Design the thumb dial that selects one of five doses on a hand-held dispenser by turning a cam deep in the handle. We build 20,000 dispensers a year, with one dial each.

Heights are from the body's top edge, radii from the dial's axis.

- Five settings, 30° apart, with a click of 20 to 80 N·mm.
- Bearing: a fixed collar of 7.3 mm radius, hanging from a ceiling at +8.6 mm.
- Cam: top at −23 mm, bore radius 9 mm. Two slots 3.3 mm wide, 150° apart, reach down to −27.2 mm.
- A push rod of 5.9 mm radius moves inside.
- Click: a 3 mm ball at the back, radius 14.3 mm, pushed up with 2 to 3 N; centre at 0 when engaged.
- End stops: two ribs 2.4 mm thick, 90° either side of the ball, radius 12.6 to 16.6 mm, tops at +0.8 mm.
- Room: radius 15.4 mm at the body's edge, 15.6 mm at +1 mm, 14.4 mm at the ceiling.
- The setting shows from above at the front, around radius 11 mm.
- Wiped with 70% ethanol.

The thumb works near the top of the handle, but the cam starts 23 mm below the body's edge. One ABS moulding therefore combines a dial with a long sleeve. The forces are small, and a straight pull forms everything.

The sleeve turns on the collar with 0.15 mm of play a side at the top and enters the cam's bore by 3.5 mm. Two dogs, 3 mm wide, drive the cam's slots. Their 150° spacing lets them fit only one way. They end 0.7 mm above the slots' floors, so the dial can't be clamped against the cam.

Five notches under the rim take the ball. Their flanks are at 25°: 3 N × tan 25° × 14.3 mm = 20 N·mm, to which friction adds. A lug 1.6 mm deep under the rim meets one rib at each end of the 120° turn.

The outside is a cone, 15.3 mm in radius at the rim and 12.6 mm at the top, with 48 flutes for thumb grip. Five ticks on top grow from 1 to 2.6 mm long with the setting.

The part in build123d (millimetres):

```python
"""Volume dial, at its first setting.

Z = 0 is the rim's underside, 1 mm above the body's top edge; the ball is at +X.
DIAL_Z and DIAL_END are heights above the handle's foot.
"""

from math import radians, tan
from build123d import *

DRAFT = 0.5
LEAN = tan(radians(DRAFT))
PLAY = 0.15  # a side, between mouldings that slide
SETTINGS = 5
CLICK = 30
DIAL_TURN = CLICK * (SETTINGS - 1)
POST_HALF = 1.2
DETENT_X = 14.3
COLLAR_R = 7.3
DIAL_Z, DIAL_H, DIAL_R, DIAL_TOP_R, DIAL_RIM, DIAL_RIBS = 167.5, 7.5, 15.3, 12.6, 1, 48
DIAL_END, DOG_W, DOG_ANGLES, NOTCH, NOTCH_ANGLE = 140, 3, (-30, 120), 0.65, 25
CAM_R = 10
CAM_WALL = 1
BASE = (Align.CENTER, Align.CENTER, Align.MIN)


def down(z):
    return Plane((0, 0, z), x_dir=(1, 0, 0), z_dir=(0, 0, -1))


def span(x0, x1, y0, y1, mode=Mode.ADD):
    """A rectangle by its limits."""
    return Polygon((x0, y0), (x1, y0), (x1, y1), (x0, y1), align=None, mode=mode)


end, web, hole, sleeve = DIAL_END - DIAL_Z, DIAL_H - 1.8, COLLAR_R + PLAY, CAM_R - CAM_WALL - PLAY
grow = (web - end) * LEAN
with BuildPart() as dial:
    with BuildSketch(Plane.XZ) as section:
        Polygon((DIAL_R - 0.05, 0), (DIAL_R, DIAL_RIM), (DIAL_TOP_R, DIAL_H), (hole, DIAL_H), (hole + 0.4, end), (sleeve, end),
                (sleeve + grow, web), (DIAL_TOP_R - 1, web), (DETENT_X - 1, 1.5), (DETENT_X - 0.9, 0), align=None)
        fillet(section.vertices().group_by(Axis.Y)[-2], 0.6)
    revolve(axis=Axis.Z)
    # Flutes between the ribs
    with BuildPart(mode=Mode.PRIVATE) as flute:
        with Locations(Plane((DIAL_R + 0.05, 0, DIAL_RIM), z_dir=(DIAL_TOP_R - DIAL_R, 0, DIAL_H - DIAL_RIM)).offset(0.4)):
            Cylinder(0.55, DIAL_H + 1, align=BASE)
    with PolarLocations(0, DIAL_RIBS, 180 / DIAL_RIBS):
        add(flute.part, mode=Mode.SUBTRACT)
    # Two dogs, unevenly spaced to fit one way only, drive the dose cam
    with BuildSketch(down(web)):
        with Locations([Rot(Z=-angle) * Pos(sleeve + 0.3, 0) for angle in DOG_ANGLES]):
            Rectangle(1.4 + 2 * grow, DOG_W + 2 * grow)
    extrude(amount=web - end, taper=DRAFT)
    # The lug ends the turn on the body's two ribs
    with BuildSketch():
        Circle(DIAL_R - 0.2)
        Circle(DETENT_X - 0.6, mode=Mode.SUBTRACT)
        for angle in (0, -DIAL_TURN):
            with Locations(Rot(Z=angle)):
                span(-DIAL_R, -POST_HALF, -DIAL_R, DIAL_R, Mode.INTERSECT)
    extrude(amount=-1.6)
    # A detent notch and a tick for each setting
    for i in range(SETTINGS):
        with BuildSketch(Plane.YZ.rotated((0, 0, -i * CLICK)).offset(DETENT_X)):
            half = NOTCH / tan(radians(NOTCH_ANGLE))
            Polygon((-half, 0), (half, 0), (0, NOTCH), align=None)
        extrude(amount=2, both=True, mode=Mode.SUBTRACT)
        with Locations(Rot(Z=-i * CLICK) * Pos(2.4 - DIAL_TOP_R, 0, DIAL_H)):
            Box(1 + 0.4 * i, 0.6, 0.5, mode=Mode.SUBTRACT)

result = dial.part
```
